We need the tilting plate that joins a small camera to its servo, 100,000 a year, for indoor use.

Take the tilt axis as datum: x along it, y up, z toward the camera.

- Camera: 30 x 30 x 9 mm, 50 g, fitted and removed by hand. A flat cable 4 mm wide leaves at its lower edge, centred at x = 9.
- Servo: case y -6.1 to 16.7, z ±6.1. Its tabs' mounting face is at x = -2.4, with the tabs on the -x side and 2.2 mm holes at y = 19.2 and -8.6, z = 0. It can deliver 0.15 N m.
- Idle bearing: a 4.6 mm pin on the axis, from a shoulder at x = 16.8 to x = 19.3.
- Yoke arms: inner faces at x = -13.9 and 14.3, with tips of 5.3 mm radius round the axis.

Turned face down, the plate meets the arms below y = -4.5. Between them it meets fixed parts below y = -4.5 beyond z = 16.5, and below y = -11.3 beyond z = 6. Keep everything, camera included, within 35 mm of the axis.

The camera must snap in by hand, so the material has to bend: PA6, injection moulded, with a plate 2 mm thick at z = 7 to 9.

Two clips 0.9 mm thick spring aside by 1.2 mm at a height of 9.3 mm. That is 1.5 x 0.9 x 1.2/9.3² = 1.9% strain with a rigid root. Slots beside them let the tool's core form the barbs. The lower lip's ribs hold the camera's edge at y = -3.9, 0.6 mm clear of the fixed part when face down. The upper lip leaves 0.2 mm of play. A 4.5 mm notch with two hooks keeps the cable.

Behind the plate, two lugs 2.4 mm thick meet the servo's tabs. Their 1.6 mm holes take 2 mm tapping screws. An ear 1.8 mm thick runs on the pin with a 4.9 mm hole, 0.4 mm from the shoulder. All three holes lie along x, so one slide forms them. Below the axis the plate narrows to pass between the arms.

The part in CadQuery (millimetres):

```python
"""Platform."""

from math import acos, atan2, cos, dist, isclose, radians, sin, tan
import cadquery as cq

DRAFT = 1  # degrees, on the mouldings' deep walls
LEAN = tan(radians(DRAFT))
SLIGHT_LEAN = tan(radians(0.5))  # draft of the clips and the ear
LEAD_IN, ROOT_R = 0.3, 0.4  # chamfer at mouths and ends, radius of inside corners
CASE_L = 22.8
CASE_W = 12.2
CASE_END = 6.1  # output axis to the nearer end
CASE_MID = CASE_L / 2 - CASE_END
TAB_PITCH = 27.8
SPLINE_TOP = 13.8
HORN_FACE = 1.8
MARK_DEPTH = 0.15
ARM_OUT = 16.2
PILOT_D = 1.6
PIVOT_D = 4.6
SHOULDER_T = 0.4
RIM_H = 2
PLATE_W, PLATE_H, PLATE_T, PLATE_R, PLATE_EDGE = 36, 38, 2, 7.5, 0.5
PLATE_BACK, PLATE_TOP = 7, 27.5
PLATE_FACE, PLATE_BOTTOM = PLATE_BACK + PLATE_T, PLATE_TOP - PLATE_H
APRON_X = (-13, 13.8)  # passes between the arms with the platform face down, 0.5 clear of the nearer
APRON_R, HORN_NOTCH_Y, EAR_NOTCH_Y, NOTCH_R = 1.1, -0.5, -4.1, 0.7
SLOT_X, SLOT_Y = (11.3, 15), (3, 17.6)
CAMERA_W, CAMERA_H, CAMERA_D, CAMERA_PLAY = 30, 30, 9, 0.2  # the cased camera that the seat takes, and its play between the lips
CLIP_T, CLIP_L, CLIP_TIP_R, CLIP_CORNER_R = 0.9, 11.5, 0.25, 0.6
CLIP_GRIP, CLIP_GRIP_L = 0.4, 2.5  # the clip's head stands this far into the camera's side, after a ramp this long
BARB, BARB_LAND, BARB_ANGLE, BARB_DRAW = 0.8, 0.3, 65, 0.1  # its holding face begins under the camera's front, and draws it onto the plate
LIP_T, LIP_H, LIP_LEAD_IN = 1.2, 2.3, 0.6
UPPER_LIP_W, LOWER_LIP_W, LOWER_LIP_AT = 15, 6.4, (-2.8, -7.2)
REST_T, REST_H = 1, 1.8  # two ribs on the lower lip, on which the camera stands
REST_Y = PLATE_TOP - LIP_T - CAMERA_H - CAMERA_PLAY  # face down, the camera passes 0.6 clear of the fixed parts at y = -4.5
CABLE_NOTCH_X, CABLE_NOTCH_TOP = (6.9, 11.4), -7.3
PRONG_Y, PRONG_W, PRONG_T, PRONG_H, PRONG_HOOK, PRONG_LAND = -8.9, 1.4, 1.8, 3.5, 0.8, 0.5  # hold the payload's cable
EAR_X, EAR_R, EAR_T, EAR_TOP, FLARE_TOP = 17.2, 3.9, 1.8, 14, 19.5
EAR_PLAY, END_PLAY = 0.3, 0.4  # on the pin, and to its shoulder
LUG_T, LUG_R, LUG_ROOT, LOWER_LUG_R = 2.4, 2.1, 5.5, 1.4
TAB_SEAT = (2, 1)  # a low rib at each lug's root, on which the edge of the servo's tab rests
BRACE_L, BRACE_H, BRACE_T = 6.2, 4.5, 1.4
PAD_H, PADS = 0.15, [((-8.8, 15.7), (8.2, 9.8)), ((-11.7, -9.8), (10, 2.4)), ((9.3, -3.5), (8.4, 4.9))]  # corner, size
MARK_D, MARK_AT = 5.4, (11, 22.4)
UPPER_LUG_Y, LOWER_LUG_Y = CASE_MID + TAB_PITCH / 2, CASE_MID - TAB_PITCH / 2
TILT_SERVO_Y = HORN_FACE + SPLINE_TOP - ARM_OUT - RIM_H
PLATFORM_Y = ARM_OUT + SHOULDER_T + END_PLAY - EAR_X
LUG_X = TILT_SERVO_Y - PLATFORM_Y
PLATFORM_BORES = [(EAR_X, 0, PIVOT_D + EAR_PLAY, EAR_T), *((LUG_X, y, PILOT_D, LUG_T) for y in (UPPER_LUG_Y, LOWER_LUG_Y))]


def corners_at(plate, *points):
    """The plate's upright edges at the points."""
    middle = PLATE_BACK + PLATE_T / 2
    return plate.newObject([plate.edges(cq.selectors.NearestToPointSelector((*point, middle))).val() for point in points])


def tangent_point(centre, r, point, side):
    """Where a line from the point touches the circle, on its left (1) or right (-1) as seen from the centre."""
    angle = atan2(point[1] - centre[1], point[0] - centre[0]) + side * acos(r / dist(centre, point))
    return (centre[0] + r * cos(angle), centre[1] + r * sin(angle))


def drafted(y, z, w, h):
    """(y, z) of a trapezoid with its root, w wide, at z. It narrows towards its tip at z + h."""
    root, tip = w / 2, w / 2 - abs(h) * LEAN
    return [(y - root, z), (y + root, z), (y + tip, z + h), (y - tip, z + h)]


def plate():
    """It flares a little on one side, to carry the ear."""
    half, ear = PLATE_W / 2, EAR_X + EAR_T
    top, bottom = [(half, PLATE_TOP), (-half, PLATE_TOP)], [(x, PLATE_BOTTOM) for x in APRON_X]
    notches = [(-half, HORN_NOTCH_Y), (APRON_X[0], HORN_NOTCH_Y), (APRON_X[1], EAR_NOTCH_Y)]
    body = (
        cq.Workplane("XY", origin=(0, 0, PLATE_BACK))
        .polyline([*top, *notches[:2], *bottom, notches[2], (ear, EAR_NOTCH_Y), (ear, EAR_TOP), (half, FLARE_TOP)])
        .close()
        .extrude(PLATE_T)
    )
    body = corners_at(body, *top).fillet(PLATE_R)
    body = corners_at(body, *bottom).fillet(APRON_R)
    body = corners_at(body, *notches).fillet(NOTCH_R)
    return body.faces("|Z").edges().fillet(PLATE_EDGE)


def clip_inner_side():
    """(x, z) up a clip's inner side: the leaf, the ramp to its head, and the barb's holding face."""
    head = CAMERA_D - BARB_DRAW
    leaf, x = head - CLIP_GRIP_L, CAMERA_W / 2 - CLIP_GRIP
    return [
        (SLOT_X[1], PLATE_FACE),
        (SLOT_X[1] - leaf * SLIGHT_LEAN, PLATE_FACE + leaf),
        (x, PLATE_FACE + head),
        (x - BARB, PLATE_FACE + head + BARB / tan(radians(BARB_ANGLE))),
    ]


def clip():
    """Springs aside on a ramp that runs out in its round tip, and hooks over the camera; the slot beside it frees the barb in the mould."""
    inner, outer = clip_inner_side(), SLOT_X[1] + CLIP_T
    crest = (inner[-1][0], inner[-1][1] + BARB_LAND)
    x, z = outer - CLIP_L * SLIGHT_LEAN - CLIP_TIP_R, PLATE_FACE + CLIP_L - CLIP_TIP_R
    start, end = tangent_point((x, z), CLIP_TIP_R, (outer, PLATE_FACE), 1), tangent_point((x, z), CLIP_TIP_R, crest, -1)
    leaf = (
        cq.Workplane("XZ")
        .moveTo(*start)
        .threePointArc((x, z + CLIP_TIP_R), end)
        .polyline([crest, *inner[::-1], (outer, PLATE_FACE)], includeCurrent=True)
        .close()
        .extrude(-PLATE_TOP)
    )
    side = (
        cq.Workplane("YZ")
        .polyline(drafted(sum(SLOT_Y) / 2, PLATE_FACE, SLOT_Y[1] - SLOT_Y[0], CLIP_L + CLIP_TIP_R / 2))
        .close()
        .extrude(PLATE_W)
        .edges("|X and >Z")
        .fillet(CLIP_CORNER_R)
    )
    return leaf.intersect(side)


def upper_lip():
    """Above the camera, with a lead-in."""
    return (
        cq.Workplane("XY", origin=(0, PLATE_TOP - LIP_T / 2, PLATE_FACE - PLATE_T / 2))
        .box(UPPER_LIP_W, LIP_T, LIP_H + PLATE_T / 2, centered=(True, True, False))
        .edges(">Z and <Y")
        .chamfer(LIP_LEAD_IN)
    )


def lower_lip():
    """Below the camera, which stands on its two ribs, each with a lead-in."""
    x, y = LOWER_LIP_AT
    ribs = (
        cq.Workplane("XY", origin=(x, y, PLATE_FACE))
        .rarray(LOWER_LIP_W - REST_T, 1, 2, 1)
        .box(REST_T, REST_Y - y, REST_H, centered=(True, False, False))
        .edges(">Z and >Y")
        .chamfer(LIP_LEAD_IN)
    )
    return cq.Workplane("XY", origin=(x, y, PLATE_FACE)).box(LOWER_LIP_W, LIP_T, LIP_H, centered=(True, True, False)).union(ribs)


def prong_inner_side():
    """(x, z) up the inner side of the cable notch's outer prong, to the edge of its hook."""
    x, z = CABLE_NOTCH_X[1], PLATE_FACE + PRONG_H - PRONG_W
    return [(x, PLATE_FACE), (x, z), (x - PRONG_HOOK, z)]


def prong():
    inner, outer, tip = prong_inner_side(), CABLE_NOTCH_X[1] + PRONG_T, PLATE_FACE + PRONG_H
    hook = (
        cq.Workplane("XZ")
        .polyline([(outer, PLATE_FACE), (outer - PRONG_H * LEAN, tip), (inner[0][0], tip), (inner[2][0], inner[2][1] + PRONG_LAND), *inner[::-1]])
        .close()
        .extrude(PLATE_H)
    )
    side = (
        cq.Workplane("YZ")
        .polyline(drafted(PRONG_Y, PLATE_FACE, PRONG_W, PRONG_H))
        .close()
        .extrude(PLATE_W)
        .edges("|X and >Z")
        .fillet(PLATE_EDGE)
    )
    return hook.intersect(side)


def lug_outline(y, r, roots):
    """A round tip about the tilt axis' level at y, with straight sides down to the roots on the plate's middle plane."""
    low, high = ((root, PLATE_BACK + PLATE_T / 2) for root in roots)
    start, end = tangent_point((y, 0), r, low, 1), tangent_point((y, 0), r, high, -1)
    return (
        cq.Workplane("YZ")
        .moveTo(*start)
        .threePointArc((y, -r), end)
        .polyline([high, low], includeCurrent=True)
        .close()
        .extrude(PLATE_W, both=True)
    )


def lower_lug_outline(top):
    root = PLATE_BACK + PLATE_T / 2
    return (
        cq.Workplane("YZ")
        .polyline(drafted((PLATE_BOTTOM + top) / 2, root, top - PLATE_BOTTOM, -(root + LUG_R)))
        .close()
        .extrude(PLATE_W, both=True)
        .edges("|X and <Z")
        .fillet(LOWER_LUG_R)
    )


def wall_on_back(outline, x, t, leans):
    """A lug or the ear, from x to x + t at its root. leans: the draft of its two sides."""
    root, tip = PLATE_BACK + PLATE_T / 2, -EAR_R - PLATE_EDGE
    wall = (
        cq.Workplane("XZ")
        .polyline([(x, root), (x + (root - tip) * leans[0], tip), (x + t - (root - tip) * leans[1], tip), (x + t, root)])
        .close()
        .extrude(PLATE_H, both=True)
    )
    return wall.intersect(outline)


def lug_brace():
    x = LUG_X + LUG_T / 2
    brace = (
        cq.Workplane("XZ")
        .polyline([(x, PLATE_BACK), (x, PLATE_BACK - BRACE_H), (x + LUG_T / 2 + BRACE_L, PLATE_BACK)])
        .close()
        .extrude(PLATE_H)
    )
    side = cq.Workplane("YZ").polyline(drafted(LOWER_LUG_Y, PLATE_BACK, BRACE_T, -BRACE_H)).close().extrude(PLATE_W, both=True)
    return brace.intersect(side)


servo_end = CASE_L / 2 + LEAD_IN

# slots and cable notch
slots = (
    cq.Workplane("XY", origin=(0, sum(SLOT_Y) / 2, PLATE_BACK))
    .rarray(sum(SLOT_X), 1, 2, 1)
    .rect(SLOT_X[1] - SLOT_X[0], SLOT_Y[1] - SLOT_Y[0])
    .extrude(PLATE_T)
)
cable_notch = cq.Workplane("XY", origin=(CABLE_NOTCH_X[0], CABLE_NOTCH_TOP - PLATE_H, PLATE_BACK)).box(
    CABLE_NOTCH_X[1] - CABLE_NOTCH_X[0], PLATE_H, PLATE_T, centered=False
)
platform = plate().cut(slots).cut(cable_notch)

platform = platform.union(clip()).union(clip().mirror("YZ"))
platform = (
    platform.edges()
    .filter(
        lambda edge: isclose(edge.Center().z, PLATE_FACE, abs_tol=1e-4)
        and isclose(abs(edge.Center().x), SLOT_X[1] + CLIP_T, abs_tol=1e-4)
    )
    .fillet(ROOT_R)
)
platform = platform.union(prong()).union(prong().mirror("YZ", (sum(CABLE_NOTCH_X) / 2, 0, 0)))
platform = platform.union(upper_lip()).union(lower_lip())

platform = platform.union(wall_on_back(lug_outline(0, EAR_R, (EAR_NOTCH_Y, EAR_TOP)), EAR_X, EAR_T, (SLIGHT_LEAN, SLIGHT_LEAN)))
for outline in (lug_outline(UPPER_LUG_Y, LUG_R, (CASE_MID + servo_end, UPPER_LUG_Y + LUG_ROOT)), lower_lug_outline(CASE_MID - servo_end)):
    platform = platform.union(wall_on_back(outline, LUG_X, LUG_T, (0, LEAN)))  # the servo's tabs lie on the square side
tab_seats = (
    cq.Workplane("XY", origin=(LUG_X - TAB_SEAT[0] / 2, 0, CASE_W / 2))
    .pushPoints([(0, UPPER_LUG_Y), (0, LOWER_LUG_Y)])
    .box(*TAB_SEAT, PLATE_BACK - CASE_W / 2, centered=(True, True, False))
)
platform = platform.union(tab_seats).union(lug_brace())

for corner, size in PADS:  # pads beside the lugs and the ear
    platform = platform.union(cq.Workplane("XY", origin=(*corner, PLATE_BACK - PAD_H)).box(*size, PAD_H, centered=False))
platform = platform.cut(cq.Workplane("XY", origin=(*MARK_AT, PLATE_BACK)).circle(MARK_D / 2).extrude(MARK_DEPTH, both=True))

for x, y, bore, depth in PLATFORM_BORES:
    platform = platform.copyWorkplane(cq.Workplane("ZY", origin=(x, y, 0))).cskHole(bore, bore + 2 * LEAD_IN, 90, depth)

result = platform
```
